Lower case half of a table-top air controller, 20,000 a year. Millimetres from the footprint's middle at table level. The lid meets it at z 34, outline 129x102 with cut corners; its bosses stand at (±49,±36), z 21, for 2.9 screws from below. It carries:
- control board, z 31, screws (-36,-40.2), (40,-40.2), (56.8,-2), (-40,40.2)
- charger, z 8.5, screws (-7,35), (19,35); USB-C plug boot 12.35x6.5 at x 35.5, z 11.75, rear
- valve deck, z 15, screws (3.5,-3.2), (16,-3.2), 2 mm pin holes (-11,-2), (9.8,-5); two 20x12x12 valves below, at (6,7), (6,20)
- pump, diameter 27, axis x 40.5, z 16.8, y -27 to 29; ears screwed at (23.5,-15), (57.5,-15), z 13.8
- battery 34x52x20.5 at (-40,-4), from z 5.5; strap screws (-40,-34.5), (-40,26.5), z 27.3
- hose sockets, 38 wide, axis z 23, rear x 5, front x 0
- rear switch, cut-out 13.5x8.5, x -29.5, z 14
- air tee, diameter 5, axis z 9, which rests under its sensor branch at (-18,-1)
- four stuck-on feet, diameter 12, 1 thick, at (±38,±26); they hold the floor at z 1

Knocks along y: battery 230 N, pump 182 N. Stuck-on buffers take them: foam 22x14x2 at each end of the battery, squeezed by 0.5, and rubber 12x8x1.5 at each end of the pump, squeezed by 0.15. Foam also lies under the battery, 3 thick and squeezed by 0.5, and under the pump's head, 1 thick and squeezed by 0.3.

One ABS moulding with 2 mm walls can carry all of these seats, so nothing needs a bracket. Every boss, rib and cradle wall is drafted and rises from the floor, and comes out with the core.

The hose sockets sit in notches that are open to the rim. They drop in from above and need no slides. In the walls, only the USB and switch windows are closed all round, and two slides core those.

The tall posts for strap and control board are 4.8 mm across at the top and cored from below, which keeps thick plastic out of the floor. The screw columns stop at z 21, where the lid's bosses land, and hide the screw heads in recesses underneath.

For the knocks, 2 mm walls stand at both ends of battery and pump. Ribs tie them to the screw columns, the posts or the case's side. The wall at the pump's nose is joined to its column by a solid 7 mm web. Slots in the floor let the pump breathe.

The model, in CadQuery:

```python
"""Base."""

import math
import cadquery as cq

DRAFT = 0.6
LEAN = math.tan(math.radians(DRAFT))
CASE_X = 64.5
CASE_Y = 51
LONG_END, SHORT_END, CORNER_R = (50, 48), (62.5, 33), 7  # the ends of a cut corner
WALL, FLOOR_Z, RIM_Z = 2, 1, 34
CASE_ROWS = [(FLOOR_Z, 11), (5.5, 2.4), (8, 0.45), (RIM_Z, 0)]  # height, and how far the side stands in
ROOM_ROWS = [(FLOOR_Z + WALL, 11.5), (7.1, 3.7), (8.7, 2.45), (RIM_Z, WALL)]
VENTS, VENT = [(x, -25) for x in (-5, -0.5, 4, 8.5, 13, 17.5)], (22, 2.6)  # for the pump's air, the heat and the beeper
CASE_SCREWS, COLUMN_Z = [(x, y) for x in (-49, 49) for y in (-36, 36)], 21
SCREW_HEAD = 5.5
PILOT = 2.3
SCREW_CLEAR = 3.2
SMALL_PILOT = 1.75
PORT_Y = 50.3
PORT_Z = 23
REAR_X = 5
SOCKET_W = 38
SOCKET_DROP = 5.6
EAR_W = 43
EAR_H = 10
EAR_Y = (-3.9, -2.4)
LEAD_IN = 0.8
LINK_L = 11
LOW_Z, DECK_Z, DECK_T = 9, 15, 2
PUMP_AT = (40.5, 0, 16.8)
PUMP_D = 27
PUMP_ENDS = (-27, 3, 29)
PUMP_ROOT = 27
PUMP_PORTS = (7, 20)
SLEEVE_Y = -15
SLEEVE_EAR = 17
EAR_T = 3
PUMP_PILOT_Z = (FLOOR_Z + WALL, 5.5)  # the floors of their pilot holes: the outer one lies over the case's bevel, and ends a wall above it
PUMP_PAD, PUMP_PAD_T, PUMP_PAD_Y, PUMP_PAD_GAP = (10, 20, 2), 1, 16, 0.7  # foam under and over the pump's head
PUMP_BUFFER, PUMP_BUFFER_T, PUMP_BUFFER_SQUEEZE, PUMP_STOP_T = (12, 8, 1), 1.5, 0.15, 2
NOSE_BUFFER_AT, TAIL_BUFFER_AT = (48.5, 14.5), (PUMP_AT[0], 9.2)  # x and z: beside the charger board, and under the motor's bearing
NOSE_WEB = (7, 3)  # joins the wall at the pump's nose fully to the column behind it
VALVE_L, VALVE_W = 20, 12
VALVE_X = PUMP_ROOT - LINK_L - VALVE_L / 2
TEE_X, TEE_D = VALVE_X - VALVE_L / 2 - LINK_L - 3, 5
SENSE_Y = -1
DECK_SCREWS = [(3.5, -3.2), (16, -3.2)]
DECK_PINS = [(-11, -2), (9.8, -5)]
PIN_D = 1.8
BATTERY, BATTERY_AT = (34, 52, 20.5), (-40, -4, 5.5)
PAD_T = 2
PAD_SQUEEZE = 0.7
STRAP_Z = BATTERY_AT[2] + BATTERY[2] + PAD_T - PAD_SQUEEZE
BUFFER = (22, 14, 2)
BUFFER_SQUEEZE = 0.5
CRADLE_T, CRADLE_LOW = 2, 11.5  # the end walls; the height of the walls where leads cross them
FRONT_RIB_SHIFT = 1  # the rib to the board's front post lies off its middle, clear of the strap's post
CRADLE_X, CRADLE_Y = BATTERY[0] / 2 + 0.3, BATTERY[1] / 2 + PAD_T - BUFFER_SQUEEZE
STRAP_SPAN = BATTERY[1] + 9
STRAP_SCREWS = [(BATTERY_AT[0], BATTERY_AT[1] + side * STRAP_SPAN / 2) for side in (-1, 1)]
BOARD_Z = 31
BOARD_SCREWS = [(-36, -40.2), (40, -40.2), (56.8, -2), (-40, 40.2)]
POSTS = [(at, STRAP_Z) for at in STRAP_SCREWS] + [(at, BOARD_Z) for at in BOARD_SCREWS]
POST_D, POST_PILOT, POST_CORE = 4.8, 6.3, 2.4
CHARGER_Z, CHARGER_T = 8.5, 1.6
CHARGER_OUTLINE = [(-11, 30.2), (43.5, 30.2), (43.5, 38), (42.5, 39), (42.5, 46), (29, 46), (29, 44), (23.5, 44), (23.5, 46), (-11, 46)]
CHARGER_SCREWS = [(-7, 35), (19, 35)]
USB_X, USB_WINDOW = 35.5, (12.8, 7.2)  # takes the boot of a USB-C plug, 12.35 x 6.5
SWITCH_AT, SWITCH_PANEL = (-29.5, 48.9, 14), 2  # the stop and power switch, on a flat in the rear wall
SWITCH_CUT = (13.5, 8.5)
SWITCH_BEZEL = (15, 10.5)


def case_plan(z, inset):
    """The case's outline, with bowed sides and cut corners, standing in by inset."""
    (ax, ay), (bx, by) = (LONG_END[0] - 0.4 * inset, LONG_END[1] - 0.97 * inset), (SHORT_END[0] - 0.98 * inset, SHORT_END[1] - 0.4 * inset)
    wire = (
        cq.Workplane(origin=(0, 0, z))
        .moveTo(-ax, -ay)
        .threePointArc((0, inset - CASE_Y), (ax, -ay))
        .lineTo(bx, -by)
        .threePointArc((CASE_X - inset, 0), (bx, by))
        .lineTo(ax, ay)
        .threePointArc((0, CASE_Y - inset), (-ax, ay))
        .lineTo(-bx, by)
        .threePointArc((inset - CASE_X, 0), (-bx, -by))
        .close()
        .val()
    )
    face = cq.Face.makeFromWires(wire)
    return face.fillet2D(max(CORNER_R - inset, 3), face.Vertices()).outerWire()


def case_body(*rows):
    return cq.Workplane(obj=cq.Solid.makeLoft([case_plan(*row) for row in rows], True))


def mid_wall():
    return case_body(*[((a[0] + b[0]) / 2, (a[1] + b[1]) / 2) for a, b in zip(CASE_ROWS, ROOM_ROWS)])


def turned(*points):
    """A profile of radii and heights, revolved about Z."""
    return cq.Workplane("XZ").polyline(points).close().revolve(360, (0, 0, 0), (0, 1, 0))


def cone(d, start, end, lean=-LEAN):
    """A boss or a cored hole along Z, d across at its start and drafted toward its end."""
    return turned((0, start), (d / 2, start), (d / 2 + abs(end - start) * lean, end), (0, end))


def pin(d, root, tip):
    """A pin or spigot along Z, with a lead-in."""
    lead = math.copysign(0.7, tip - root)
    return turned((0, root), (d / 2, root), (d / 2 - abs(tip - root) * LEAN, tip - lead), (d / 2 - 0.5, tip), (0, tip))


def pilot(d, mouth, floor):
    """A screw's pilot hole along Z, with a lead-in."""
    sign = math.copysign(1, floor - mouth)
    return turned((0, mouth), (d / 2 + 0.3, mouth), (d / 2, mouth + 0.3 * sign), (d / 2 - abs(floor - mouth) * LEAN * 0.9, floor), (0, floor))


def rib(x, y, length, width, top, root=FLOOR_Z + WALL / 4):
    """A drafted rib or block, length x width at its top."""
    spread = 2 * (top - root) * LEAN
    return (
        cq.Workplane(origin=(x, y, top))
        .rect(length, width)
        .workplane(offset=root - top)
        .rect(length + spread, width + spread)
        .loft()
    )


REAR_PORT = cq.Location((REAR_X, PORT_Y, PORT_Z))
FRONT_PORT = cq.Location((0, -PORT_Y, PORT_Z), (0, 0, 1), 180)
PUMP_SCREWS = [(PUMP_AT[0] + side * SLEEVE_EAR, SLEEVE_Y) for side in (-1, 1)]
PUMP_PAD_Z = (PUMP_AT[2] - PUMP_D / 2 - PUMP_PAD_GAP, BOARD_Z - PUMP_PAD_T)
PUMP_STOPS = (PUMP_ENDS[0] - PUMP_BUFFER_T + PUMP_BUFFER_SQUEEZE, PUMP_ENDS[2] + PUMP_BUFFER_T - PUMP_BUFFER_SQUEEZE)
USB_Z = CHARGER_Z + CHARGER_T + 1.65


def window(origin, width, height, radius, depth):
    """A rounded opening toward the rear, widening by a degree."""
    spread = depth * math.tan(math.radians(1))
    near, far = (cq.Sketch().rect(width + 2 * s, height + 2 * s).vertices().fillet(radius + s) for s in (0, spread))
    return cq.Workplane("XZ", origin=origin).placeSketch(near, far.moved(cq.Location((0, 0, -depth)))).loft()


def usb_window(depth=10):
    return window((USB_X, CHARGER_OUTLINE[-1][1] + 0.2, USB_Z), *USB_WINDOW, 2.5, depth)


def switch_window(depth=10):
    """The flat seat for the switch's bezel, and its cut-out."""
    seat = window(SWITCH_AT, *(size + 1 for size in SWITCH_BEZEL), 0.5, depth)
    return seat.union(cq.Workplane("XZ", origin=SWITCH_AT).rect(*SWITCH_CUT).extrude(SWITCH_PANEL + 0.3))


def cradle():
    """The walls round the battery. Ribs tie them to the case's side, its columns and its posts."""
    (x, y, _), column, side_t = BATTERY_AT, CASE_SCREWS[1], 1.6
    left, right, front, rear = x - CRADLE_X, x + CRADLE_X, y - CRADLE_Y, y + CRADLE_Y
    front_post, rear_post = (BOARD_SCREWS[0][0] + FRONT_RIB_SHIFT, BOARD_SCREWS[0][1]), BOARD_SCREWS[-1]
    # from x, to x, from y, to y, top
    walls = [(column[0], right + side_t, front - CRADLE_T, front, COLUMN_Z - 0.5), (left, x + BUFFER[0] / 2, rear, rear + CRADLE_T, COLUMN_Z - 0.5),
             (-CASE_X, x, rear + 0.4, rear + 1.6, COLUMN_Z - 1),
             (x, right + side_t, rear, rear + CRADLE_T, CRADLE_LOW), (right, right + side_t, front, rear, CRADLE_LOW), (right, right + side_t, front, y - 10, COLUMN_Z - 0.5),
             (left - side_t, left, y - 16, y + 22, COLUMN_Z - 4), *((-CASE_X, left, y + dy, y + dy + 1.2, COLUMN_Z - 4) for dy in (-16, 2.4, 20.8)),
             *((at[0] - 0.6, at[0] + 0.6, start, at[1], top) for at, start, top in ((column, rear + 1, COLUMN_Z - 1), (rear_post, rear + 1, 15), (front_post, front - 1, COLUMN_Z - 1)))]
    return [rib((x0 + x1) / 2, (y0 + y1) / 2, x1 - x0, abs(y1 - y0), top) for x0, x1, y0, y1, top in walls]


def pump_stops():
    """The walls at the pump's ends. Ribs behind them take a knock into the floor, the case's wall and its column."""
    (nose_x, _), (tail_x, tail_z), (length, width, _) = NOSE_BUFFER_AT, TAIL_BUFFER_AT, PUMP_BUFFER
    (tail, nose), nose_top, tail_top = PUMP_STOPS, COLUMN_Z - 0.3, tail_z + width / 2 + 0.1
    return [rib(nose_x + 1, nose + PUMP_STOP_T / 2, width + 2.6, PUMP_STOP_T, nose_top), rib(CASE_SCREWS[-1][0], nose + (PUMP_STOP_T + NOSE_WEB[1]) / 2, *NOSE_WEB, nose_top),
            rib(tail_x, tail - PUMP_STOP_T / 2, length + 1, PUMP_STOP_T, tail_top), *(rib(tail_x + dx, tail - 1 - reach / 2, 1.2, reach, tail_top) for dx, reach in ((-5.6, 20), (-0.5, 9), (5.6, 4)))]


def socket_notch(out=3):
    """The gap in the wall that a socket drops into."""
    half, top = SOCKET_W / 2 + 0.1, RIM_Z - PORT_Z + 1
    side = [(half - LEAD_IN, -SOCKET_DROP), (half, LEAD_IN - SOCKET_DROP), (half + 0.2, top)]
    return cq.Workplane("XZ", origin=(0, -3, 0)).polyline(side + [(-x, z) for x, z in side[::-1]]).close().extrude(-3 - out)


def ear_lead_in():
    """Flares the top of the guides that take a socket's ears."""
    width, spread = EAR_Y[1] - EAR_Y[0], 2 * 2 * math.tan(math.radians(30))
    return (
        cq.Workplane(origin=(0, sum(EAR_Y) / 2, EAR_H / 2 - 1.5))
        .rect(EAR_W, width)
        .workplane(offset=2)
        .rect(EAR_W + spread, width + spread)
        .loft()
    )


floor = FLOOR_Z + WALL
bosses = [*(([at], 5.8, PILOT, PUMP_AT[2] - EAR_T, bottom) for at, bottom in zip(PUMP_SCREWS, PUMP_PILOT_Z)),
          (DECK_SCREWS, 5.8, PILOT, DECK_Z, floor), (CHARGER_SCREWS, 4.6, SMALL_PILOT, CHARGER_Z, 2.8),
          *(([at], POST_D, SMALL_PILOT, top, top - POST_PILOT) for at, top in POSTS)]

fittings = cq.Workplane()
for x, y in CASE_SCREWS:
    fittings = fittings.union(cone(8.8, COLUMN_Z, FLOOR_Z, LEAN).translate((x, y, 0)))
for places, d, _, top, _ in bosses:
    for x, y in places:
        fittings = fittings.union(cone(d, top, FLOOR_Z, LEAN).translate((x, y, 0)))
# cradle of the two direction valves
for y, side in zip(PUMP_PORTS, (-1, 1)):
    fittings = fittings.union(rib(VALVE_X + 1, y + side * (VALVE_W / 2 + 0.85), 6, 1.2, DECK_Z if side > 0 else floor + 3))
for side in (-1, 1):
    fittings = fittings.union(rib(VALVE_X + side * (VALVE_L / 2 + 0.8), sum(PUMP_PORTS) / 2, 1.2, 22, floor + 2.5))
for wall in cradle() + pump_stops():
    fittings = fittings.union(wall)
fittings = fittings.union(rib(SWITCH_AT[0], SWITCH_AT[1], SWITCH_BEZEL[0] + 2, 2 * SWITCH_PANEL, SWITCH_AT[2] + SWITCH_BEZEL[1] / 2 + 1))
for x, y in DECK_PINS:
    fittings = fittings.union(cone(PIN_D + 1.4, DECK_Z, FLOOR_Z, LEAN).translate((x, y, 0)))
    fittings = fittings.union(pin(PIN_D, DECK_Z, DECK_Z + DECK_T + 0.5).translate((x, y, 0)))
# rests under the sensor's branch and under the USB socket
fittings = fittings.union(rib(TEE_X, SENSE_Y, 4, 1.2, LOW_Z - TEE_D / 2))
fittings = fittings.union(rib(USB_X, 41, 1.2, 8, CHARGER_Z))
# guides that take the sockets' ears
for port in (REAR_PORT, FRONT_PORT):
    foot = port * cq.Location((0, 0, -PORT_Z))
    for side in (-1, 1):
        fittings = fittings.union(cq.Workplane(obj=rib(side * (EAR_W / 2 - 0.9), EAR_Y[0] - 0.95, 2.4, 1.2, PORT_Z + 5).val().moved(foot)))
        fittings = fittings.union(cq.Workplane(obj=rib(side * (EAR_W / 2 + 0.9), -3.2, 1.2, 4.4, PORT_Z + 5).val().moved(foot)))
    fittings = fittings.cut(cq.Workplane(obj=ear_lead_in().val().moved(port)))
fittings = fittings.intersect(mid_wall())

part = case_body(*CASE_ROWS).cut(case_body(*ROOM_ROWS)).union(fittings)
for x, y in CASE_SCREWS:
    part = part.cut(cone(SCREW_HEAD + 0.6, COLUMN_Z - WALL, 0, LEAN).translate((x, y, 0)))
    part = part.cut(cone(SCREW_CLEAR, COLUMN_Z - WALL - 1, COLUMN_Z, 0).translate((x, y, 0)))
for (x, y), top in POSTS:
    part = part.cut(cone(POST_CORE, top - POST_PILOT - 1.5, 0, LEAN).translate((x, y, 0)))
part = part.cut(
    cq.Workplane(origin=(PUMP_AT[0], PUMP_PAD_Y, PUMP_PAD_Z[0]))
    .box(PUMP_PAD[0] + 2, PUMP_PAD[1] + 8, 1, centered=(True, True, False))
)
for places, _, d, top, bottom in bosses:
    for x, y in places:
        part = part.cut(pilot(d, top, bottom).translate((x, y, 0)))
for port in (REAR_PORT, FRONT_PORT):
    part = part.cut(cq.Workplane(obj=socket_notch().val().moved(port)))
part = part.cut(cq.Workplane().pushPoints(VENTS).slot2D(*VENT, 90).extrude(floor + 1))
part = part.cut(usb_window()).cut(switch_window())

result = part
```
